A robot's wrist has a spur pair that needs a closed, greased case, which also carries the motor. Heights are from the base's top; x runs from the wheel's axis to the motor's.

Wheel: 127 teeth, module 1, teeth from 30 to 35; its hub, 54 across, ends at 38.5 and runs in a flat lid 1.5 thick. Pinion: 23 teeth, from 29 to 36, on the motor's shaft.

The case sits on a steel seat: flange top at 11, 88 across, barrel 70 up to 25.7. Four M4 threads lie below, on an 80 mm circle, at 45° to x. In the seat a bearing's outer ring, 65 across, ends at 26.1 and must be held down; inside 61 everything turns.

The motor hangs below: 40 square, pilot 30, two M4 screws on 46 at -80° and 100° to x, face at 11. It has to go in with its pinion on. 400 a year.

The gears run well only if their axes are (127 + 23) / 2 = 75 mm apart. I put both locating bores, 70 for the seat and 30 for the motor's pilot, in one piece of 6061 and mill them in one clamping. Besides these, the fits and run-out of seat, bearings, wheel, pinion and motor affect the distance.

The pinion is 25 across its tips, so it passes up through the 30 mm bore with the motor.

Above, a room of 131 mm leaves 1 mm round the 129 mm wheel and 2 below its teeth. It breaks into the pilot's bore, where the teeth meet. The rim is 144 across, and its 6.5 mm wall takes the lid's M3 screws. The top lies at 37, so the lid ends level with the hub.

Between the 70 mm bore and the room stays a lip, 1.9 thick and open to 61, which holds the bearing's ring down. The four M4 heads are sunk in the floor, clear of the wheel.

The part in FreeCAD (millimetres):

```python
"""Motor mount. The wrist's gear case; x points to the motor, which hangs below it. Its two H7 bores set the gears' distance, and its lip holds the seat's bearings down."""

import math
import FreeCAD as App
import Part
from FreeCAD import Vector

PRELOAD = 0.1  # the bearing's outer ring ends that much above SEAT_H, and the lip lies there
WRIST_MOTOR = dict(square=40, flange=5, body=30, cap=21, pilot=30, pcd=46, screw=4, shaft=8, shoulder=3, reach=25, brake=0)
SEAT_D = 70
SEAT_H = 26
SEAT_FLANGE_D = 88
SEAT_FLANGE_T = 11
SEAT_PCD = 80
SEAT_LIP_D = 61
MODULE = 1
WHEEL_TEETH = 127
PINION_TEETH = 23
GEAR_GAP, GEAR_ANGLE = MODULE * (WHEEL_TEETH + PINION_TEETH) / 2, 215
CASE_D, CASE_LOBE_D, CASE_ROOM_D, CASE_UNDER, CASE_FLOOR, CASE_TOP, CASE_SINK, CASE_TAP = 144, 54, 131, 23, 28, 37, (7.5, 4.5), 9
LID_PCD = 137.5
LID_LOBE_SCREW = 21
WRIST_SCREW_ANGLE = 135
SCREWS = {2: (3.8, 2, 1.5, 2.2, 0.4), 2.5: (4.5, 2.5, 2, 2.9, 0.45), 3: (5.5, 3, 2.5, 3.4, 0.5), 4: (7, 4, 3, 4.5, 0.7), 5: (8.5, 5, 4, 5.5, 0.8), 6: (10, 6, 5, 6.6, 1), 8: (13, 8, 6, 9, 1.25)}
LEAD_IN = 0.3


def polar(r, angle, x=0):
    return x + r * math.cos(math.radians(angle)), r * math.sin(math.radians(angle))


def bore(d, places, depth, z=0, way=-1):
    """Upright holes from height z, to be subtracted."""
    return [Part.makeCylinder(d / 2, depth, Vector(x, y, z), Vector(0, 0, way)) for x, y in places]


def mouth(d, start, way, size=LEAD_IN):
    """The lead-in of a bore, to be subtracted."""
    return Part.makeCone(d / 2 + size, d / 2, size, Vector(*start), Vector(*way))


def fit_bore(d, places, depth, z=0, way=-1):
    """Upright bores to a fit, from height z, each with its lead-in."""
    return bore(d, places, depth, z, way) + [mouth(d, (x, y, z), (0, 0, way)) for x, y in places]


def belt_outline(large, small, length):
    """Two circles, the small one on x, joined by their tangents."""
    lean = math.degrees(math.acos((large - small) / 2 / length))
    hub, eye = Vector(*polar(large / 2, lean), 0), Vector(*polar(small / 2, lean, length), 0)
    hub_low, eye_low = Vector(hub.x, -hub.y, 0), Vector(eye.x, -eye.y, 0)
    return Part.Face(Part.Wire([
        Part.makeLine(hub, eye),
        Part.Arc(eye, Vector(length + small / 2, 0, 0), eye_low).toShape(),
        Part.makeLine(eye_low, hub_low),
        Part.Arc(hub_low, Vector(-large / 2, 0, 0), hub).toShape(),
    ]))


def circle_of(pcd, count, start=0):
    return [polar(pcd / 2, start + 360 * k / count) for k in range(count)]


def seat_holes(turn=0, x=0):
    """The screws and the dowels of the steel seat."""
    return [[(x + a, b) for a, b in circle_of(SEAT_PCD, count, turn + start)] for count, start in ((4, 45), (2, 90))]


def case_outline(d=CASE_D):
    return belt_outline(d, CASE_LOBE_D, GEAR_GAP)


def case_holes():
    """The screws of the wrist motor, and those of the lid."""
    return [polar(WRIST_MOTOR["pcd"] / 2, WRIST_SCREW_ANGLE - GEAR_ANGLE + turn, GEAR_GAP) for turn in (0, 180)], [(GEAR_GAP + LID_LOBE_SCREW, 0), *circle_of(LID_PCD, 6)[1:]]


sole, lip, (motor_screws, lid_screws), screws = SEAT_FLANGE_T, SEAT_H + PRELOAD, case_holes(), seat_holes()[0]
mount = case_outline().translated(Vector(0, 0, CASE_UNDER)).extrude(Vector(0, 0, CASE_TOP - CASE_UNDER))
mount = mount.fuse(case_outline(SEAT_FLANGE_D).translated(Vector(0, 0, sole)).extrude(Vector(0, 0, CASE_UNDER - sole))).removeSplitter()
mount = mount.cut(bore(CASE_ROOM_D, [(0, 0)], CASE_TOP - CASE_FLOOR, CASE_TOP) + bore(SEAT_LIP_D, [(0, 0)], CASE_TOP, CASE_TOP))
mount = mount.cut(fit_bore(SEAT_D, [(0, 0)], lip - sole, sole, 1) + fit_bore(WRIST_MOTOR["pilot"], [(GEAR_GAP, 0)], CASE_TOP - sole, sole, 1))
mount = mount.cut(bore(CASE_SINK[0], screws, CASE_SINK[1], CASE_FLOOR) + bore(SCREWS[4][3], screws, CASE_FLOOR - sole, CASE_FLOOR))
mount = mount.cut(bore(4, motor_screws, CASE_TAP, sole, 1) + bore(3, lid_screws, CASE_TAP, CASE_TOP))  # M4 and M3

result = mount.removeSplitter()
Part.show(result)
```
